A robot joint drive carries its electronics on its back, and they need a cover against knocks. Heights z are from the drive's output face.

The cover stands on a plate at z 25, round a centring ring 53.9 mm across and 2 mm high. The ring is broken for 11.5 mm at four M2 threads on a 52 mm circle, 45° off the axes. The board is 50 mm across, z 28.3 to 29.9, with 6.4 mm notches round those screws and, towards -y, a tab 21.6 mm wide (x ±10.8) that reaches y -25.6. Two sockets face -y: mouths at y -25.3, x from -9 to 10.7, tops at z 34.9. A third socket with its plug lies inside, x -14.2 to 2.8, y ±5.8, also up to z 34.9. A status lamp at x 16.3, y 5.8 must be seen.

The host's link has a 60 mm opening round the cover, and the drive may end at z 40. Dry rooms; 1,500 a year.

Height and the 60 mm opening set the shape. I mill it from a turned 6061-T6 slug and anodise it: stiff at a 1.5 mm wall, with no tool to pay off.

It is 57 mm across and ends at z 36. The 54 mm bore drops over the ring. The top is 1 mm thick, thinned to 0.8 mm over the sockets, which leaves them 0.3 mm.

Towards -y a flat cuts the round off at y -24, so the sockets' mouths stand 1.3 mm proud and a plug meets no wall. The window there is 29.5 mm wide, wider than both sockets.

Four 5.8 mm columns run down from the top and merge into the wall. They take the screws' clamping force straight to the plate, so the thin top isn't bent. The heads sit 2 mm deep, flush with the top. A 1 mm countersunk hole shows the lamp.

CAD program (CadQuery, mm):

```python
"""Driver cover."""

import math
import cadquery as cq

CLEARANCE_HOLE = {2: 2.2, 2.5: 2.7}
Z_REAR = 25
Z_TOP = 36
SEAT_DEPTH = 2
COVER_D, COVER_BORE, COVER_TOP, COVER_CHAMFER = 57, 54, 1, 1
COVER_PCD = 52
COVER_ANGLE = 45
COVER_SEAT_D, COVER_SEAT_NECK, COVER_SEAT_FLARE = 4.4, 3.8, 0.8
WINDOW_W, WINDOW_H, LINTEL_W, LINTEL_T, FLAT_Y = 29.5, 9.5, 26, 0.8, -24
LINTEL_L, PHASE_RELIEF = 16, (21, 14)  # the top is thinned over the connectors
LAMP_AT, LAMP_HOLE_D, LAMP_MOUTH_D = (16.3, 5.8), 1, 1.4
COLUMN_D, COLUMN_FILLET = 5.8, 2.7
PHASE_X = -6.2


def polar(r, angle):
    return r * math.cos(math.radians(angle)), r * math.sin(math.radians(angle))


def bolt_circle(d, count, start=0):
    return [polar(d / 2, start + k * 360 / count) for k in range(count)]


COVER_HOLES = bolt_circle(COVER_PCD, 4, COVER_ANGLE)


def at_height(z):
    return cq.Workplane("XY", origin=(0, 0, z))


def corners_on(body, d):
    return body.edges("|Z").filter(
        lambda e: abs(math.hypot(e.Center().x, e.Center().y) - d / 2) < 1e-4 and abs(e.Center().y) > 1e-4
    )


def open_seat(edge_d, pcd, d, neck, flare):
    """A screw head's seat on +x, open to the edge through a flared mouth."""
    mouth_d = edge_d + 0.3
    mouth_l = edge_d / 2 + 5
    base = at_height(Z_TOP - SEAT_DEPTH)
    seat = (
        base.center(mouth_l / 2, 0).rect(mouth_l, 3 * d).extrude(SEAT_DEPTH)
        .cut(base.circle(mouth_d / 2).extrude(SEAT_DEPTH))
        .union(base.center(pcd / 2, 0).circle(d / 2).extrude(SEAT_DEPTH))
        .union(base.center(pcd / 2 + d / 2, 0).rect(d, neck).extrude(SEAT_DEPTH))
    )
    return corners_on(seat, mouth_d).filter(lambda e: abs(e.Center().y) < d).fillet(flare)


def cover_seat():
    return open_seat(COVER_D, COVER_PCD, COVER_SEAT_D, COVER_SEAT_NECK, COVER_SEAT_FLARE)


def cover_room():
    """A round pocket into which screw bosses reach from the wall."""
    height = Z_TOP - COVER_TOP - Z_REAR
    bosses = (
        at_height(Z_REAR)
        .polarArray(COVER_PCD / 2, COVER_ANGLE, 360, 4)
        .circle(COLUMN_D / 2)
        .extrude(height)
    )
    room = at_height(Z_REAR).circle(COVER_BORE / 2).extrude(height).cut(bosses)
    return corners_on(room, COVER_BORE).fillet(COLUMN_FILLET)


def plug_relief():
    return (
        at_height(Z_REAR)
        .moveTo(0, FLAT_Y).rect(LINTEL_W, LINTEL_L)
        .moveTo(PHASE_X, 0).rect(*PHASE_RELIEF)
        .extrude(Z_TOP - LINTEL_T - Z_REAR)
        .edges("|Z").fillet(COLUMN_FILLET)
    )


window = (
    at_height(Z_REAR)
    .center(0, -COVER_D / 2)
    .rect(WINDOW_W, COVER_D / 2)
    .extrude(WINDOW_H)
)
beyond_flat = (
    cq.Workplane("XZ", origin=(0, FLAT_Y, 0))
    .rect(2 * COVER_D, 2 * COVER_D)
    .extrude(COVER_D)
)

cover = (
    at_height(Z_REAR)
    .circle(COVER_D / 2)
    .extrude(Z_TOP - Z_REAR)
    .faces(">Z").edges().chamfer(COVER_CHAMFER)
    .cut(cover_room())
    .cut(window)
    .cut(plug_relief())
    .cut(beyond_flat)
)

seat = cover_seat()
for k in range(4):
    cover = cover.cut(seat.rotate((0, 0, 0), (0, 0, 1), COVER_ANGLE + k * 90))

cover = (
    cover.faces(">Z").workplane(origin=(0, 0, Z_TOP))
    .pushPoints(COVER_HOLES)
    .hole(CLEARANCE_HOLE[2])
)
cover = (
    cover.faces(">Z").workplane(origin=(0, 0, Z_TOP))
    .pushPoints([LAMP_AT])
    .cskHole(LAMP_HOLE_D, LAMP_MOUTH_D, 90)
)

result = cover
```
